A winch winds a slippery 1 mm polymer rope whose length must be known from the shaft's angle alone. Design the drum; 80 a year.

Datum: shaft axis; z from the middle of the winch housing.

- Shaft 14 mm with a 5 mm key, 20 long, centred at z 0 and standing up to 9 mm from the axis. A spacer and a shoulder, both 17 mm across, clamp the drum at z -15 and z 21.
- The rope leaves on a line 30 mm from the axis. A keeper roller's surface lies 30.8 mm from the axis.
- Pull: 300 N at most.
- 870 mm of working rope, plus at least two turns that never leave.
- The rope ends in a spliced eye, held by a washer with an 11 mm rim and an M4 screw. The washer's 6.9 mm boss goes through the eye and 1.2 mm into the drum, and must not bottom. The screw must be reachable radially.

One layer in a helical groove keeps the radius, and so the length per turn, constant. The pitch is 1.5 mm. The V groove carries the rope on its flanks, centred at 30 mm, and the 60.2 mm crest clears the keeper. The working rope needs 870 / 188.5 = 4.6 turns; the 16.5 mm wide rim has room for about ten.

The eye sits beside the rim on a 50 mm collar. A flat there, 20 mm from the axis, has the M4 thread and a 7 mm seat 2 mm deep, so the boss stays 0.8 mm off its floor. A second flat, 24 mm from the axis and cut one pitch into the rim, is a ramp. It leads the rope up between two whole flanks; over a bare edge it could slip off sideways.

It is turned from 6061, with flats milled and keyway broached. At 9 Nm the key presses with 1.3 kN on 30 mm², 43 MPa, which 6061 bears.

CAD program (CadQuery, mm):

```python
"""Drum. One layer of rope lies in a right-hand groove, which passes the top at z = 0; its splice lies on the collar, and its eye on the flat.
A second flat, cut one pitch into the rim, is the ramp that leads the rope up between two whole flanks, so that it can't peel off the rim."""

import math
import cadquery as cq

LEAD_IN = 0.5
DRUM_R = 30
DRUM_PITCH = 1.5
RIM, CREST_D, ROOT_D, ROOT_W, DRUM_HUB, DRUM_BORE = (-7, 9.5), 60.2, 58.7, 0.4, 26, 14
DRUM_BACK, DRUM_FRONT, DRUM_COLLAR = -15, 21, 50
CLAMP_FLAT, CLAMP_Z, KEY_W, KEYWAY_TO = 20, 15.5, 5, 9.3
RAMP_FLAT, RAMP_Z = 24, RIM[1] - DRUM_PITCH
RIM_CHAMFER = 0.4  # down to the groove's root, so that its run-out leaves no feather edge beside the rope
DRUM_OUT = [(DRUM_HUB - 1, DRUM_BACK), (DRUM_HUB, DRUM_BACK + LEAD_IN), (DRUM_HUB, RIM[0]), (CREST_D, RIM[0]), (CREST_D, RIM[1] - RIM_CHAMFER),
            (ROOT_D, RIM[1]), (DRUM_COLLAR, RIM[1]), (DRUM_COLLAR, DRUM_FRONT - LEAD_IN), (DRUM_COLLAR - 1, DRUM_FRONT)]
DRUM_IN = [(DRUM_BORE, DRUM_BACK), (DRUM_BORE, DRUM_FRONT - LEAD_IN), (DRUM_BORE + 1, DRUM_FRONT)]
CLAMP_SEAT = 7
CLAMP_SEAT_DEPTH = 2


def block(x0, x1, y0, y1, z0, z1):
    return cq.Workplane("XY", origin=(x0, y0, z0)).box(x1 - x0, y1 - y0, z1 - z0, centered=False)


flank = math.tan(math.radians(30))
root, over = ROOT_D / 2, CREST_D / 2 + 0.1
mouth = ROOT_W / 2 + (over - root) * flank
helix = cq.Wire.makeHelix(DRUM_PITCH, DRUM_PITCH, DRUM_R).rotate(cq.Vector(0, 0, 0), cq.Vector(0, 0, 1), 90)
turn = (
    cq.Workplane("YZ")
    .polyline([(root, -ROOT_W / 2), (over, -mouth), (over, mouth), (root, ROOT_W / 2)])
    .close()
    .sweep(cq.Workplane(obj=helix), isFrenet=True)
)

drum = (
    cq.Workplane("XZ")
    .polyline([(d / 2, z) for d, z in DRUM_OUT + DRUM_IN[::-1]])
    .close()
    .revolve(360, (0, 0, 0), (0, 1, 0))
)
for k in range(math.floor(RIM[0] / DRUM_PITCH) - 1, math.ceil(RIM[1] / DRUM_PITCH) + 1):
    drum = drum.cut(turn.translate((0, 0, k * DRUM_PITCH)))

drum = (
    drum.cut(block(0, KEYWAY_TO, -KEY_W / 2, KEY_W / 2, DRUM_BACK, DRUM_FRONT))
    .cut(block(-DRUM_R, DRUM_R, -DRUM_R, -CLAMP_FLAT, RIM[1], DRUM_FRONT))
    .cut(block(RAMP_FLAT, CREST_D, -DRUM_R, DRUM_R, RAMP_Z, DRUM_FRONT))
    .copyWorkplane(cq.Workplane("XZ", origin=(0, -CLAMP_FLAT, CLAMP_Z)))
    .pushPoints([(0, 0)])
    .cboreHole(4, CLAMP_SEAT, CLAMP_SEAT_DEPTH, depth=CLAMP_FLAT)
)

result = drum
```
